A servo rotor has to be balanced in two planes, and we cannot drill its magnets or its sheets. Give me a part for each end of the core on which weight can be added. It runs at 3000 rpm and up to 110 °C, and must never work loose. Two per motor, 40,000 a year.

The shaft seat is steel, 22.05 across. At the front, 3 mm are free between the core's end and a shaft collar 26 across; the rear part sits against the core's other end. The core measures 38, and its magnets reach 44. Rotor and part together must pass a stator bore of 45.5. The part touches the magnets' end region, so it must not lead their field round the end.

Steel would short the magnets' field at the ends, so I choose aluminium, 6061-T6. The ring is 3 thick to fill the space at the collar. At 42 outside it covers most of the magnets' ends and still passes the 45.5 bore with 1.75 all round.

Aluminium grows faster than the steel shaft. From room temperature to 110 °C the bore gains about 22 × 12e-6 × 90 = 0.024 on its seat. I therefore bore it to 21.99, which is 0.06 tight, and about 0.036 remains hot. It has to be heated to go on. A 0.5 chamfer on one side of the bore leads it over the seat.

Eight through holes, 4 across on a radius of 16, take balancing putty. Each holds 38 mm³. Putty in a hole is held by its walls against being thrown outward, which a dab on a flat face is not. The ring is turned and parted from tube, then drilled.

The model, in build123d:

```python
"""Balance ring. Its holes take the balancing putty."""

from math import cos, radians, sin
from build123d import *

LEAD_IN = 0.5
CORE_GRIP, BALANCE_GRIP = 0.05, 0.06  # on the ground core seat; a balance ring goes on hot, and keeps 0.035 at 110 C
CORE_BORE = 22
BALANCE_D, BALANCE_T, BALANCE_HOLES, BALANCE_HOLE_D, BALANCE_HOLE_R = 42, 3, 8, 4, 16


def polar(radius, angle):
    return radius * cos(radians(angle)), radius * sin(radians(angle))


BALANCE_AT = [polar(BALANCE_HOLE_R, 360 * k / BALANCE_HOLES) for k in range(BALANCE_HOLES)]
UP = (Align.CENTER, Align.CENTER, Align.MIN)
CORE_SEAT = CORE_BORE + CORE_GRIP
BALANCE_BORE = CORE_SEAT - BALANCE_GRIP

with BuildPart() as ring:
    Cylinder(BALANCE_D / 2, BALANCE_T, align=UP)
    Hole(BALANCE_BORE / 2)
    chamfer(ring.edges().group_by(Axis.Z)[-1].sort_by(SortBy.RADIUS)[0], LEAD_IN)
    with Locations(*BALANCE_AT):
        Hole(BALANCE_HOLE_D / 2)

result = ring.part
```
